Rear shell of a toy robot's white head. Datum: head centre; x left, y back, z up, in mm.

- Front shell: meets at y = 0, 49.6 wide and 49.4 high. Its four screw posts, 3.8 across, stand 1.0 past the seam at x ±8.5, z 19.7 and x ±9, z −18.9.
- Neck: 7.2 ball at z −22 on a 4.4 stem that tilts 16°; a 12 wide elastomer brake round it. Pull 90 N.
- Cells: three LR44 (11.6 × 5.4) in a row along x, centred at y 12.5, z −8.9. Each end needs 1.2 for a spring contact, whose tail goes through a 4.0 wide slot to the inside.
- Cell door: x −13.8 to 16.8, 13.0 high, with a gap of 0.3 to 0.4 all round at the skin, flush, opened only with a tool.
- Speaker: 20 across, 1.5 rim, at z 8.3, y 12.
- Button: 4.2 across at x −13.4, z 1.5; its 5.8 flange stops at y 15.3.
- Ears: trapped at the seam by feet 5.6 wide, inner faces at x ±13.4.
- Leads: four, 0.6 across, from the contacts and the speaker to the board in front.
- 200,000 a year.

One moulding carries all of this, so I shape everything to draw along y. White ABS with a 1.5 mm wall takes knocks and needs no paint.

The cell bay opens outward. It is 18.6 × 11.8 mm, so the 16.2 mm row has its 1.2 mm at each end. Bars beside the contacts stop the cells before a leaf is overbent, and plus and minus are moulded in the floor. The door gets a ledge, a pad for a hook at one end and a post for a captive screw at the other.

The shell carries half of a hard lip under the neck's ball. Its throat is 6.0 mm, so the ball stays in without the elastomer.

The speaker sits in a 20.2 mm seat behind nineteen 1.4 mm holes, 29 mm² in all. Stepped ribs at the seam hold the ears' feet. Four wells take 2 mm screws into the front shell, and a small comb behind the bay grips the leads.

CAD program (FreeCAD, mm):

```python
"""Head back."""

import math
import FreeCAD as App
import Part
from FreeCAD import Vector

WALL, RIB_T = 1.5, 1.1
DRAFT = 1.0  # on tubes, bosses and steps; ribs and the bay's walls have half of it
PLAY = 0.1  # a side, between pieces that locate or run on each other
FAR = 60
PILOT_D = 1.6
CLEAR_D = 2.2
WELL_D = 4.2
CAPTIVE_LENGTH = 10
CAPTIVE_RELIEF = 6.0
POST_D, TUBE_D, SPIGOT, SCREW_SEAT = 4.2, 6.4, 1.0, 2.5
FACE_POST_D = 3.8
HEAD_HALF, HEAD_FRONT, HEAD_BACK, HEAD_HIGH = 24.8, 23.8, 22.3, 24.7
HEAD_FULL, HEAD_PLAN, FACE_SLANT = 2.45, 2.2, 0.1  # fullness from the front and from above; the brow lies further back than the jaw
HEAD_SCREWS = [(8.5, 19.7), (-8.5, 19.7), (9, -18.9), (-9, -18.9)]  # x, z
EAR_FRONT = [(0, 18.9), (-3.5, 18.3), (-7.3, 16.5), (-11.2, 12.6), (-13.7, 7.7), (-15, 2), (-15.6, -3.4), (-16.3, -8), (-16.8, -12.3), (-15.1, -15.7), (-10.2, -17.8), (-4, -18.6), (0, -18.8)]
EAR_REAR = [(0, -18.8), (6, -17.3), (11.6, -12.3), (14.2, -4), (14.2, 4), (11.4, 12.3), (6, 17.3), (0, 18.9)]
FOOT_X = 13.4
FOOT_W = 5.6
FOOT_Z = 16.3
FOOT_STEP = 0.7
LEAD_D = 0.6
COMB_X, COMB_Z, COMB_H = 1.25, -12, 2.0  # two slots behind the bay grip the harness
SWITCH_AT = (-13.4, 1.5)
BUTTON_D = 4.2
BUTTON_FLANGE_D = 5.8
BUTTON_STOP_Y = 15.3
SPEAKER_D = 20
SPEAKER_Z = 8.3
SPEAKER_Y = 12.0
SPEAKER_RIM = 1.5
SPEAKER_ROOT_R = 0.4  # where its seat meets the shell
SOUND_HOLE_D, SOUND_RINGS = 1.4, [(0, 1), (3.2, 6), (6.4, 12)]  # radius, count
CELL_Z = -8.9
BAY_HALF, BAY_W, BAY_FLOOR, BAY_FLOOR_T = 9.3, 11.8, 6.7, 1.2
CELL_STOPS, CELL_STOP_Y = {-1: 0.9, 1: 1.3}, 13.5  # bars at the plus and the minus end take the cells' rims before a leaf is overbent
MARK_X, MARK_L, MARK_W, MARK_DEPTH = 5.3, 3.0, 0.7, 0.2  # the polarity in the bay's floor (IEC 62115)
DOOR_X0 = -14
DOOR_X1 = 17
DOOR_HALF = 6.7
DOOR_T = 1.6
DOOR_SCREW_X = 13.7
DOOR_SEAT_Y = 15.4
DOOR_BOSS_Y = 13.8
DOOR_BOSS_D = 5.9
DOOR_POST_Y, DOOR_POCKET_D = DOOR_SEAT_Y - CAPTIVE_RELIEF, 3.6  # the pocket over the post takes the thread when it is unscrewed
HOOK_Z = -7.9
HOOK_HALF = 4.0
HOOK_REACH = 1.3
HOOK_Y = 13.9
BAY_NOTCH_Y = 14.6  # both end walls are notched down to here, and the leaves' tips lie back in the notches
CONTACT_W = 9.0
CONTACT_LEAF_W = 4.0
CONTACT_SLOT_W = 4.0
CONTACT_SLOT = 1.1
NECK_BALL = 7.2
NECK_STEM = 4.4
NECK_IN_HEAD = -22.0
NECK_SWING = 16
NECK_SOCKET = [(0, 4.8), (4.7, 4.5), (4.8, 0.6), (6, 0.5), (6, -0.6), (4.8, -0.7), (4.7, -0.95), (4.45, -1.1), (0, -1.4)]  # radius, height over the ball's centre
NECK_LIP = [(0, -1.5), (4.8, -1.5), (4.8, -3.2), (4.4, -3.6), (0, -3.9)]  # the short neck, a part of both shells


def tan(degrees):
    return math.tan(math.radians(degrees))


def oval(z, half, front, back, full_front, full_back):
    """A level section; fullness 2 is an ellipse and 4 nearly square. It starts at the front."""
    fine = []
    for k in range(481):
        t = math.radians(-90 + 0.75 * k)
        c, s = math.cos(t), math.sin(t)
        depth, n = (front, full_front) if s < 0 else (back, full_back)
        r = (abs(c) ** n + abs(s) ** n) ** (-1 / n)
        fine.append(Vector(half * r * c, depth * r * s, z))
    run = [0.0]
    for a, b in zip(fine, fine[1:]):
        run.append(run[-1] + (b - a).Length)
    points, i = [], 0
    for k in range(28):
        s = run[-1] * k / 28
        while run[i + 1] <= s:
            i += 1
        points.append(fine[i] + (fine[i + 1] - fine[i]) * ((s - run[i]) / (run[i + 1] - run[i])))
    curve = Part.BSplineCurve()
    curve.interpolate(Points=points, PeriodicFlag=True, Parameters=[float(k) for k in range(29)])
    return Part.Wire([curve.toShape()])


def outline(corners, y, radius, grow):
    """A convex polygon of (x, z) at y, grown all round; radius is that of its corners before it grows."""
    points = [Vector(x, y, z) for x, z in corners]
    normals = [Vector(b.z - a.z, 0, a.x - b.x).normalize() for a, b in zip(points, points[1:] + points[:1])]
    sharp, rounds = [], []
    for i, p in enumerate(points):
        n1, n2 = normals[i - 1], normals[i]
        miter = (n1 + n2) * (1 / (1 + n1.dot(n2)))
        sharp.append(p + miter * grow)
        centre, r = p - miter * radius, radius + grow
        rounds.append((centre + n1 * r, centre + (n1 + n2).normalize() * r, centre + n2 * r))
    if not radius:
        return Part.makePolygon(sharp + sharp[:1])
    edges = []
    for arc, following in zip(rounds, rounds[1:] + rounds[:1]):
        edges += [Part.Arc(*arc).toShape(), Part.makeLine(arc[2], following[0])]
    return Part.Wire(edges)


def prism(y, corners, height, draft=0.0, radius=0.0):
    """A polygon of (x, z) at y, run out along y by the height; it narrows by the draft."""
    far = outline(corners, y + height, radius, -abs(height) * tan(draft))
    return Part.makeLoft([outline(corners, y, radius, 0.0), far], True, True)


def block(y, x0, x1, z0, z1, height, draft=0.0, radius=0.0):
    return prism(y, [(x0, z0), (x1, z0), (x1, z1), (x0, z1)], height, draft, radius)


def turned(profile, at, axis=Vector(0, 1, 0)):
    """A profile of (radius, height), revolved about the axis through a point."""
    out = Vector(axis.z, axis.x, axis.y)  # square to the axis
    points = [at + out * r + axis * h for r, h in profile]
    return Part.Face(Part.makePolygon(points + points[:1])).revolve(at, axis, 360)


def pin(at, d, start, end, draft=DRAFT):
    """A round pin along y, d across at start; it narrows toward end by the draft."""
    return turned([(0, start), (d / 2, start), (d / 2 - abs(end - start) * tan(draft), end), (0, end)], at)


def stem_room(at, axis, stem_d, swing, length):
    """What a stem sweeps when it swings about a point."""
    r = (stem_d / 2 + PLAY) / math.cos(math.radians(swing))
    return turned([(0, 0), (r, 0), (r + length * tan(swing), length), (0, length)], at, axis)


def both_sides(shape):
    return [shape, shape.mirror(Vector(0, 0, 0), Vector(1, 0, 0))]


def pilot(at, top, depth, d=PILOT_D):
    return turned([(0, top + 1), (d / 2 + 0.25, top + 1), (d / 2 + 0.25, top), (d / 2, top - 0.3), (d / 2 - 0.06, top - depth), (0, top - depth)], at)


def screw_tube(at, length):
    """The tube that a screw's head bears in; it runs from the seam back to the wall."""
    return pin(at, TUBE_D, 0, length, -DRAFT)


def screw_well(at):
    return pin(at, WELL_D, SCREW_SEAT, 25, -DRAFT)


def screw_way(at, d):
    """Socket for the spigot, with its lead-in, and the screw's clearance hole."""
    r = d / 2 + PLAY
    return turned([(0, -1), (r + 0.25, -1), (r + 0.25, 0), (r + 0.02, 0.3), (r, SPIGOT), (CLEAR_D / 2, SPIGOT), (CLEAR_D / 2, SCREW_SEAT + 0.5), (0, SCREW_SEAT + 0.5)], at)


def head_row(z, out):
    k = (1 - abs(z / (HEAD_HIGH + out)) ** HEAD_FULL) ** (1 / HEAD_FULL)
    return z, (HEAD_HALF + out) * k, (HEAD_FRONT * (1 - FACE_SLANT * z / HEAD_HIGH) + out) * k, (HEAD_BACK + out) * k, HEAD_PLAN, HEAD_PLAN


def head_skin(out):
    """The head as one solid, out from its true skin."""
    turns = [math.radians(-84 + 8.4 * k) for k in range(21)]
    levels = [math.sin(t) * (abs(math.sin(t)) ** HEAD_FULL + math.cos(t) ** HEAD_FULL) ** (-1 / HEAD_FULL) for t in turns]
    return Part.makeLoft([oval(*head_row(f * (HEAD_HIGH + out), out)) for f in levels], True, False, False, 8)


def ear_prism(start=10):
    """The left ear's outline, run out to the side."""
    edges = []
    for edge in (EAR_FRONT, EAR_REAR):
        curve = Part.BSplineCurve()
        curve.interpolate([Vector(start, y, z) for y, z in edge])
        edges.append(curve.toShape())
    return Part.Face(Part.Wire(edges)).extrude(Vector(FAR, 0, 0))


def head_ribs():
    """What both shells have inside: a rib behind each ear's foot, and the neck socket's saddle."""
    ribs = [block(0, -7.1, 7.1, -27, NECK_IN_HEAD + 1.7, 18, -DRAFT / 2)]
    for up in (1, -1):
        z0, z1 = sorted((up * (FOOT_Z + 1.3), up * 26))
        ribs += both_sides(block(0, FOOT_X - PLAY - RIB_T, FOOT_X - PLAY, z0, z1, 18, -DRAFT / 2))
        z0, z1 = sorted((up * (FOOT_Z + 1.4), up * (FOOT_Z + 2.3)))
        ribs += both_sides(block(FOOT_W / 2 + PLAY, FOOT_X - RIB_T / 2, FOOT_X + FOOT_STEP, z0, z1, 15, -DRAFT / 2))
    return ribs


NECK_AT = Vector(0, 0, NECK_IN_HEAD)
UP = Vector(0, 0, 1)


def neck_seat():
    """The room for the elastomer socket."""
    return turned([(0, 8), (NECK_SOCKET[2][0], 8), *NECK_SOCKET[2:]], NECK_AT, UP)


def neck_mouth():
    """The hard socket in the lip, which keeps the ball in, and the cone that stops its stem."""
    return [Part.makeSphere(NECK_BALL / 2 + PLAY, NECK_AT), stem_room(NECK_AT, Vector(0, 0, -1), NECK_STEM, NECK_SWING, 4)]


def saddle_hollow():
    """The groove for the socket's flange runs on under the saddle, as far as the wall."""
    (_, top), (half, _), _, (_, bottom) = NECK_SOCKET[2:6]
    return block(0, 0.3 - half, half - 0.3, NECK_IN_HEAD + bottom + 0.15, NECK_IN_HEAD + top - 0.15, 9.5, DRAFT / 2).common(head_skin(0.1 - WALL))


def door_prism(grow, draft):
    """The cell door's outline, grown all round, through the back of the head; it widens outward by the draft."""
    x0, x1, half = DOOR_X0 - grow, DOOR_X1 + grow, DOOR_HALF + grow
    corners = [(x0, -half), (x1 - 5, -half), (x1, 4 - half), (x1, half - 4), (x1 - 5, half), (x0, half)]
    return prism(10, [(x, CELL_Z + z) for x, z in corners], 20, -draft, 1.6 + grow)


def bay(grow, floor, draft):
    return block(floor, -BAY_HALF - grow, BAY_HALF + grow, CELL_Z - BAY_W / 2 - grow, CELL_Z + BAY_W / 2 + grow, 30 - floor, -draft, 0.4 + grow)


def across_hook(y, x0, x1, grow, height, draft=0.0):
    return block(y, x0, x1, HOOK_Z - HOOK_HALF - grow, HOOK_Z + HOOK_HALF + grow, height, draft)


def hook_window():
    """The ledge is left out where the hook and the door's corner swing."""
    return block(8, DOOR_X0 - 4, -BAY_HALF - RIB_T - 0.2, CELL_Z - DOOR_HALF - 3, HOOK_Z + HOOK_HALF + 0.3, 20)


def bay_notches():
    """At one end for the hook and a leaf's tip, at the other for a leaf's tip."""
    half = CONTACT_LEAF_W / 2 + 0.3
    return [across_hook(BAY_NOTCH_Y, DOOR_X0 + 0.2, 0, 0.25, 10, -DRAFT), block(BAY_NOTCH_Y, 0, DOOR_SCREW_X, CELL_Z - half, CELL_Z + half, 10, -DRAFT)]


def door_post():
    """The seat for the door's boss, the pocket and the post under it."""
    tip, pocket, seat = DOOR_SEAT_Y - CAPTIVE_LENGTH - 2, DOOR_SCREW_X - BAY_HALF - RIB_T + 0.2, DOOR_BOSS_D / 2 + 1
    steps = [(POST_D / 2, tip), (POST_D / 2 + 0.05, DOOR_POST_Y - 1.2), (pocket, DOOR_POST_Y - 1.2), (pocket + 0.05, DOOR_BOSS_Y - 1.2), (seat, DOOR_BOSS_Y - 1.2), (seat + 0.15, 26)]
    return turned([(0, tip), *steps, (0, 26)], Vector(DOOR_SCREW_X, 0, CELL_Z))


def polarity_marks():
    """A plus, a cell with its cap toward the minus, and a minus."""
    def mark(x, width, height):
        return Part.makeBox(width, 1, height, Vector(x - width / 2, BAY_FLOOR - MARK_DEPTH, CELL_Z - height / 2))

    plus = [mark(-MARK_X, MARK_L, MARK_W), mark(-MARK_X, MARK_W, MARK_L)]
    cell = mark(0, 3.4, 8).cut(mark(0, 3.4 - 2 * MARK_W, 8 - 2 * MARK_W))
    return [*plus, cell, mark(1.9, 1, 5.6), mark(MARK_X, MARK_L, MARK_W)]


inside = head_skin(-WALL / 2)
speaker = Vector(0, 0, SPEAKER_Z)
door_screw = Vector(DOOR_SCREW_X, 0, CELL_Z)
button = Vector(SWITCH_AT[0], 0, SWITCH_AT[1])
head_screws = [Vector(x, 0, z) for x, z in HEAD_SCREWS]

shell = head_skin(0).cut(head_skin(-WALL))
shell = shell.fuse(turned(NECK_LIP, NECK_AT, UP))
shell = shell.common(Part.makeBox(4 * FAR, 2 * FAR, 4 * FAR, Vector(-2 * FAR, 0, -2 * FAR)))
shell = shell.cut(both_sides(ear_prism()))

# Speaker's seat
r = SPEAKER_D / 2 + PLAY
seat = [(r + 0.3, SPEAKER_Y), (r + 1.15, SPEAKER_Y), (r + 1.35, 24), (r - 1.2, 24), (r - 0.9, SPEAKER_Y + SPEAKER_RIM), (r, SPEAKER_Y + SPEAKER_RIM), (r, SPEAKER_Y + 0.3)]
speaker_seat = turned(seat, speaker)
to_screw = head_screws[0] - speaker
speaker_seat.rotate(speaker, Vector(0, 1, 0), math.degrees(math.atan2(to_screw.x, to_screw.z)))  # the round faces' seam runs into a screw tube
shell = shell.fuse(speaker_seat.common(inside))
roots = [e for e in shell.Edges if isinstance(e.Curve, Part.BSplineCurve) and all(v.Y > SPEAKER_Y for v in e.Vertexes)]
shell = shell.makeFillet(SPEAKER_ROOT_R, roots)

# Ribs and screw tubes
shell = shell.fuse([rib.common(inside) for rib in head_ribs()])
shell = shell.fuse([screw_tube(at, 22).common(inside) for at in head_screws])

# Cell bay with the comb behind it; the door's ledge, the pad for its hook and its screw post
back = BAY_FLOOR - BAY_FLOOR_T
shell = shell.fuse(bay(RIB_T, back, DRAFT / 2).common(inside))
shell = shell.fuse(block(back, -COMB_X - 1.4, COMB_X + 1.4, COMB_Z - RIB_T / 2, COMB_Z + RIB_T / 2, -COMB_H))
shell = shell.cut(both_sides(block(back, COMB_X - LEAD_D / 2, COMB_X + LEAD_D / 2, COMB_Z - 1, COMB_Z + 1, -COMB_H - 1)))
beyond_door = Part.makeBox(2 * FAR, 4 * FAR, 4 * FAR, Vector(0, -2 * FAR, -2 * FAR))
beyond_door.rotate(Vector(0, 0, 0), Vector(0, 0, 1), -DRAFT)
beyond_door.translate(Vector(DOOR_X1, 10, 0))
ledge = door_prism(1.2, DRAFT).common(inside).cut(head_skin(-DOOR_T - RIB_T)).cut(beyond_door)
shell = shell.fuse(ledge.cut(hook_window()))
shell = shell.fuse(across_hook(HOOK_Y + PLAY, DOOR_X0 - HOOK_REACH - 0.2, DOOR_X0 + 0.5, 0.6, 10, -DRAFT).common(inside))
shell = shell.fuse([door_post().common(inside), pin(button, BUTTON_FLANGE_D + 0.6, BUTTON_STOP_Y, 24, -DRAFT).common(inside)])
shell = shell.cut(door_prism(0, DRAFT).cut(head_skin(-DOOR_T)))
hook_room = across_hook(HOOK_Y - 0.5, DOOR_X0 - 0.07, DOOR_X0 + 1, 0.8, 10, -DRAFT)
hook_room.translate(Vector(0, 0, -0.5))
shell = shell.cut(hook_room)
shell = shell.cut([bay(0, BAY_FLOOR, DRAFT / 2), pin(door_screw, DOOR_BOSS_D + 0.4, DOOR_BOSS_Y, 26, -DRAFT)])
shell = shell.cut([*bay_notches(), *polarity_marks()])
shell = shell.cut([pin(door_screw, DOOR_POCKET_D, DOOR_POST_Y, DOOR_BOSS_Y + 1, -DRAFT), pilot(door_screw, DOOR_POST_Y, CAPTIVE_LENGTH - CAPTIVE_RELIEF + 0.9)])
for s, stop in CELL_STOPS.items():
    for up in (1, -1):
        x = sorted((s * (BAY_HALF - stop), s * (BAY_HALF + 0.4)))
        z = sorted((CELL_Z + up * (CONTACT_W / 2 + 0.25), CELL_Z + up * (BAY_W / 2 + 0.4)))
        shell = shell.fuse(block(CELL_STOP_Y, *x, *z, -(CELL_STOP_Y - BAY_FLOOR + 0.2), -DRAFT / 2))
shell = shell.cut(both_sides(block(BAY_FLOOR + 0.5, BAY_HALF - CONTACT_SLOT, BAY_HALF, CELL_Z - CONTACT_SLOT_W / 2, CELL_Z + CONTACT_SLOT_W / 2, -3)))

# Sound holes, the button's hole with its lead-in, screw wells and the neck's seat
holes = []
for radius, count in SOUND_RINGS:
    for k in range(count):
        t = 2 * math.pi * k / count
        holes.append(Part.makeCylinder(SOUND_HOLE_D / 2, 10, speaker + Vector(radius * math.sin(t), 15, radius * math.cos(t)), Vector(0, 1, 0)))
shell = shell.cut(holes)
shell = shell.cut([pin(button, BUTTON_D + 0.4, BUTTON_STOP_Y - 1, 26, -DRAFT / 2), pin(button, BUTTON_D + 1.2, BUTTON_STOP_Y - 0.1, BUTTON_STOP_Y + 1, 45)])
shell = shell.cut([screw_well(at) for at in head_screws])
shell = shell.cut([screw_way(at, FACE_POST_D) for at in head_screws])
shell = shell.cut([neck_seat(), *neck_mouth(), saddle_hollow()])

result = shell.removeSplitter()
Part.show(result)
```
